We need the lower belt pulley of a sliding tailstock. It takes its drive from a steel hexagon shaft, 12 mm across flats, and must slide along it by hand over 200 mm.

The belt is HTD 5M, 15 mm wide and endless. It runs up to an 18-tooth flanged pulley, which must turn 5/3 times as fast as the shaft. The datum is the tailstock's face. The belt's middle lies 16 mm in front of it. Behind the face, flush with it, sits a 6804 bearing (20 × 32 × 7 mm) for your pulley. A guard's inner wall stands 31 mm in front. A keeper, screwed to the tailstock once the pulley is in, ends in a 30 mm disc, centred 31 mm above the shaft; the disc's back is 24.5 mm in front of the face.

The belt is already in place when the pulley goes in from the front. Peak load is 10 N m and 420 N of belt pull, at 600 rpm. The yearly need is 60.

The ratio sets the teeth: 18 × 5/3 = 30, so the outside diameter is 46.6 mm. The toothed face is 16 mm wide for the 15 mm belt and centred on it. There are no flanges, because the pulley must slide in under a belt that is already there. The upper pulley's flanges guide the belt. The tooth tips are rounded to 0.5 mm.

Behind the teeth, a 23 mm collar bridges the 8 mm to the tailstock and stops against the bearing's inner ring. A 19.98 mm journal, 7 mm long, fills the bearing. It is fixed there with retaining compound, because a loose inner ring would creep on it under the belt's pull. The keeper's disc overlaps the teeth by 7 mm, 0.5 mm in front of them, so the shaft can't drag the pulley out when the tailstock slides. The bearing takes the belt's pull. Its 19.5 mm overhang still puts some tilt on the hexagon.

The hexagon bore is 12.08 mm over the full 31 mm. That slides freely and costs a little angular play. At its corners, 3 mm of wall remain under the bearing.

Aluminium 6061 is turned and broached, then grooved on the mill. Anodising gives the sliding bore a harder skin.

CAD program (build123d, mm):

```python
"""Tail pulley. Runs in a bearing of the tailstock, which takes the belt's pull off the hexagon shaft.

z = 0 is the toothed front, and z runs toward the tailstock, whose face is at z = 24.
"""

import math
from build123d import *

LEAD_IN = 0.5
SLIP_FIT = 0.02
HEX = 12
HEX_PLAY = 0.08
BELT_W = 15
PULLEY_FACE = BELT_W + 1
LAY_PULLEY, LAY_TEETH, GROOVE_D, GROOVE_DEPTH = [(46.6, PULLEY_FACE), (26, 7.5)], 30, 3.3, 2.2  # HTD 5M
TOOTH_TIP_R = 0.5  # HTD 5M
TAIL_PULLEY = [*LAY_PULLEY[:1], (23, 8), (20 - SLIP_FIT, 7)]
CUT = Mode.SUBTRACT
WAYS = {"+X": (1, 0, 0), "-X": (-1, 0, 0), "+Y": (0, 1, 0), "-Y": (0, -1, 0), "+Z": (0, 0, 1), "-Z": (0, 0, -1)}


def polar(radius, angle):
    return radius * math.cos(math.radians(angle)), radius * math.sin(math.radians(angle))


def bolt_circle(d, count, start=0):
    return [polar(d / 2, start + 360 * k / count) for k in range(count)]


def plane_across(axis, at):
    """The sketch plane across an axis; it shows y and z, x and z, or x and y."""
    return {"X": Plane.YZ.offset(at), "Y": Plane.XZ.offset(-at), "Z": Plane.XY.offset(at)}[axis]


def push(sketch, axis, span, mode=Mode.ADD):
    extrude(plane_across(axis, min(span)) * sketch, abs(span[1] - span[0]), dir=WAYS["+" + axis], mode=mode)


def outline(corners):
    """A polygon; a third number rounds that corner."""
    with BuildSketch(mode=Mode.PRIVATE) as sketch:
        Polygon(*[c[:2] for c in corners], align=None)
        for c in corners:
            if len(c) > 2 and c[2]:
                fillet(sketch.vertices().sort_by_distance((c[0], c[1], 0))[0], c[2])
    return sketch.sketch


def prism(axis, corners, span, mode=Mode.ADD):
    push(outline(corners), axis, span, mode)


def hexagon(flats, span, mode=Mode.ADD):
    prism("Z", bolt_circle(flats / math.cos(math.pi / 6), 6), span, mode)


def contour(steps, inside=False, edge=LEAD_IN):
    """Radius and z along (diameter, length) steps, with the outside corners chamfered; two diameters make a taper."""
    sign, points, z = -1 if inside else 1, [], 0
    ends = [d if isinstance(d, tuple) else (d, d) for d, _ in steps]
    for k, ((first, last), (_, length)) in enumerate(zip(ends, steps)):
        c = min(edge, 0.3 * length) if first == last else 0
        opens = c and (k == 0 or sign * (first - ends[k - 1][1]) > 2.2 * c)
        closes = c and (k == len(steps) - 1 or sign * (last - ends[k + 1][0]) > 2.2 * c)
        points += [(first / 2 - sign * c, z), (first / 2, z + c)] if opens else [(first / 2, z)]
        z += length
        points += [(last / 2, z - c), (last / 2 - sign * c, z)] if closes else [(last / 2, z)]
    return [p for p, q in zip(points, [None] + points) if p != q]


def length_of(steps):
    return sum(length for _, length in steps)


def turned(steps, bore=None, edge=LEAD_IN, start=0):
    """Revolves outside steps, and those of a through bore, about z."""
    inner = contour(bore, True, min(edge, 0.4)) if bore else [(0, 0), (0, length_of(steps))]
    revolve(Plane.XZ * outline([(r, z + start) for r, z in contour(steps, edge=edge) + inner[::-1]]), Axis.Z)


def belt_grooves(d, teeth, span):
    with BuildSketch(mode=Mode.PRIVATE) as grooves:
        Circle(d / 2 + GROOVE_D)
        Circle(d / 2, mode=CUT)
        with PolarLocations(d / 2 - GROOVE_DEPTH + GROOVE_D / 2, teeth):
            Circle(GROOVE_D / 2)
        fillet(grooves.vertices().filter_by(lambda v: abs(math.hypot(v.X, v.Y) - d / 2) < 0.01), TOOTH_TIP_R)
    push(grooves.sketch, "Z", span, CUT)


def pulley_on_hexagon(steps):
    turned(steps)
    belt_grooves(steps[0][0], LAY_TEETH, (0, steps[0][1]))
    hexagon(HEX + HEX_PLAY, (0, length_of(steps)), CUT)


with BuildPart() as pulley:
    pulley_on_hexagon(TAIL_PULLEY)

result = pulley.part
```
